Along the left edge of a stainless worktop runs a hollow ledge, 15 mm high and 24 mm wide, and its open front end would let spilt sauce run down into the electrics below. This piece shuts that end: it starts at the worktop's front face, where the side cover's edge leans back 12 mm over the first 12.3 mm of the ledge's height, and the sheets on top of the ledge begin 15 mm behind that face. The side cover, with the upper of these sheets, is screwed on and comes off; between it and the worktop's upstand there is 24.3 mm. It carries no load, but must stay tight through daily washing and be smooth to a hand that wipes over it, and 300 are needed a year.

A folded cap this small would have flanges too short for a press brake, and several thin seams to leak. A solid block is simpler. It is sawn from flat bar of stainless steel 304, the usual metal for a worktop, so it welds and polishes like the sheets round it, and weighs only about 24 g.

The block is 24 mm wide, 15 mm high and 15 mm long at its foot. A mitre takes the front back by 13 mm. That leaves a flat 2 mm long on top, against which the upper sheets end. The slope stands up to 1.3 mm ahead of the side cover's edge, so the block's own edge there, still sharp in the model, must be rounded when it is ground. Solid edges bear welding and grinding afterwards without burning through. It needs no holes: the weld holds it, and seals it to the worktop and its front.

The weld cannot seal it to the side cover, which comes off. Slits of 0.3 mm beside the block and 0.2 mm behind its top let the cover slide on, but left open they would let water through to the electrics. Food-grade silicone sealant fills both. Slits so narrow cannot be filled from outside, so it is spread on the block's outer side, round the corner onto its back, and on the lower sheet along the block's back, in one unbroken bead, just before the cover goes on. The lower sheet ends 2.5 mm short of the block's outer side, so at that corner the bead is laid on the block's back itself, up to the top. What squeezes out is wiped flush, and cures for a day before the first wash. Each time the cover has been off, the old sealant is scraped away and new is laid; if that is forgotten, the slits are open again.

The model, in CadQuery:

```python
"""Ledge nose. Welded to the worktop and its front, and sealed to the side cover with silicone, it shuts the ledge's front against spills."""

import cadquery as cq

TOP_Z = 980
LEDGE_Z = 995
LEDGE_FRONT = 13
LEDGE_NOSE_W = 24  # leaves 0.3 mm to the side cover, filled with silicone
LEDGE_NOSE_L = 15

LEDGE_H = LEDGE_Z - TOP_Z

nose = (
    cq.Workplane("YZ")
    .polyline([
        (0, -LEDGE_H / 2),
        (LEDGE_NOSE_L, -LEDGE_H / 2),
        (LEDGE_NOSE_L, LEDGE_H / 2),
        (LEDGE_FRONT, LEDGE_H / 2),
    ])
    .close()
    .extrude(LEDGE_NOSE_W / 2, both=True)
)

result = nose
```
